The powered thumb of a prosthetic hand turns through 95° on a 3 mm steel pin, and this is the bearing at the pin's lower end. It mounts in a 5 mm hole through an aluminium plate 5 mm thick. Taking the plate's upper face as zero, the thumb's worm wheel begins 4 mm above it and must not drift down toward the plate. The pin reaches 4.7 mm into the plate. Above the plate nothing else comes within 5.5 mm of the axis.

Grip and drive together press sideways on the pin with about 350 N at worst, at no more than 90°/s. The hand is closed by a glove, so nobody will oil this bearing between repairs. Plan for 100 a year.

Slow swinging under a fair load, without regular oiling, suits phosphor bronze on a steel pin. Solid bronze holds no oil of its own, so the bore is greased when the pin goes in, and again at each repair. The bush is turned with its bore at 2.9 mm, and reamed to 3.03 mm only once it sits in the plate, which leaves 0.03 mm of play. Reamed earlier, it would lose about half of that, because the press fit closes the bore by some 0.015 mm.

Its 5.03 mm spigot presses into the 5 mm hole and goes 4 mm deep. The head is 6.8 mm across and, at 3.9 mm, unusually tall. It fills the gap up to the worm wheel but for 0.1 mm, so it stops the wheel from drifting down and no separate spacer is needed.

The tall head also lengthens the bearing: the bore runs through all 7.9 mm. At 350 N the pressure is 350 / (3 × 7.9) = 15 MPa, modest for bronze at this speed. A small chamfer on the spigot starts the press fit.

CAD program (CadQuery, mm):

```python
"""Foot bush. z = 0 is the plate's upper face, and z points down into the plate, so the head lies at negative z. The bore is drawn as reamed in the plate, 3.03 mm; turn it at 2.9 mm."""

import cadquery as cq

FOOT_BUSH_PROFILE = [
    (1.515, -3.9),
    (3.4, -3.9),
    (3.4, 0),
    (2.515, 0),
    (2.515, 4 - 0.3),
    (2.515 - 0.3, 4),
    (1.515, 4),
]

bush = cq.Workplane("XZ").polyline(FOOT_BUSH_PROFILE).close().revolve(360, (0, 0), (0, 1))

result = bush
```
